Design the rail that guides one edge of a flat plate in a turn-over fork. Datum: middle of the fork's mounting face; Z out along the fork, X toward this rail, Y up.

It hangs under an aluminium finger, X 29 to 39, underside at Y -26, tip at Z 145. The finger has M2.5 threads at Z 115 and 140 and 3 mm dowels, standing 3 mm proud, at Z 120 and 135, all at X 35.75.

Plates are 2 to 3.5 mm thick and 120 mm long, lower face at Y -34.5. They slide in from the far end until their inner edge reaches Z 81.5; at least 5 mm must stand out beyond the rail for a puller. They can arrive 1 mm off line in height or sideways, with their edge running at about X 32. The fork turns over with the plate in it.

A jammed plate can push the tip sideways with 25 N. Nothing may reach below Y -42. 2,000 a year.

Plate edges rub on this rail all day, so it is milled from C45 and chromed.

It runs from Z 110 to 195. That laps the finger by 35 mm, enough for both screws and both dowels, and leaves 6.5 mm of a 120 mm plate for the puller.

The groove is 4 mm high, so a 3.5 mm plate runs free, and 3.5 mm deep. Over the last 25 mm it opens by 1.5 mm below and 3 mm above and deepens to 5.5 mm, which catches a plate 1 mm off line.

The section is 10 x 11 mm. Behind the groove 6.5 mm remains. A 25 N push at the tip stresses it most at the outer screw, 55 mm away, where the holes leave that web about 63 mm³: 1375 / 63 = 22 MPa. The dowels take the push as 125 and 100 N, so the screws only clamp.

The screw heads sink 3 mm into the underside, out of the way of the track. Beside them 0.75 mm of wall remains.

CAD program (CadQuery, mm):

```python
"""Near rail."""

import cadquery as cq

CLEAR = {2.5: 2.9, 3: 3.4, 4: 4.3, 5: 5.5}
CBORE = {2.5: 5, 4: 7.6, 5: 10}
SLIP = 0.03
DOWEL_D = 3
PIN_SLOT_DEPTH = 3.5
FINGER_IN = 29
FINGER_OUT = 39
BEAM_LOW = -26
RAIL_BACK, RAIL_TIP, RAIL_LOW, RAIL_CHAMFER = 110, 195, -37, 1
TRACK, TRACK_MOUTH, TRACK_DEPTH, MOUTH_DEPTH, FLARE_L = (-34.5, -30.5), (-36, -27.5), 3.5, 5.5, 25
RAIL_SCREW_X = (FINGER_IN + TRACK_DEPTH + FINGER_OUT) / 2
RAIL_SCREW_ZS = (115, 140)
RAIL_SINK = 3
RAIL_PIN_ZS = (120, 135)


def reamed(body, d, depth):
    """A blind dowel hole with its pilot."""
    points = [(z, RAIL_SCREW_X) for z in RAIL_PIN_ZS]
    return (
        body.copyWorkplane(cq.Workplane("ZX", origin=(0, BEAM_LOW, 0)))
        .pushPoints(points)
        .cskHole(d, d + 2 * 0.3, 90, depth)
        .pushPoints(points)
        .hole(round(d - 0.2, 1), depth + 0.6)
    )


def track_outline():
    """The groove for the work, flared at the tip, as (y, z) points."""
    walls = [[(y, RAIL_BACK), (y, RAIL_TIP - FLARE_L), (mouth, RAIL_TIP)] for y, mouth in zip(TRACK, TRACK_MOUTH)]
    return walls[1] + walls[0][::-1]


def track():
    """The groove's room, which also deepens toward the tip."""
    depths = [(0, RAIL_BACK), (TRACK_DEPTH, RAIL_BACK), (TRACK_DEPTH, RAIL_TIP - FLARE_L), (MOUTH_DEPTH, RAIL_TIP), (0, RAIL_TIP)]
    room = cq.Workplane("YZ", origin=(FINGER_IN, 0, 0)).polyline(track_outline()).close().extrude(MOUTH_DEPTH)
    floor = cq.Workplane("XZ").polyline([(FINGER_IN + depth, z) for depth, z in depths]).close().extrude(-RAIL_LOW)
    return room.intersect(floor)


rail = (
    cq.Workplane("XY")
    .box(FINGER_OUT - FINGER_IN, BEAM_LOW - RAIL_LOW, RAIL_TIP - RAIL_BACK, centered=False)
    .translate((FINGER_IN, RAIL_LOW, RAIL_BACK))
    .faces(">X")
    .edges("|Y")
    .chamfer(RAIL_CHAMFER)
    .cut(track())
)
rail = (
    rail.copyWorkplane(cq.Workplane("XZ", origin=(0, RAIL_LOW, 0)))
    .pushPoints([(RAIL_SCREW_X, z) for z in RAIL_SCREW_ZS])
    .cboreHole(CLEAR[2.5], CBORE[2.5], RAIL_SINK)
)
rail = reamed(rail, DOWEL_D + SLIP, PIN_SLOT_DEPTH)

result = rail
```
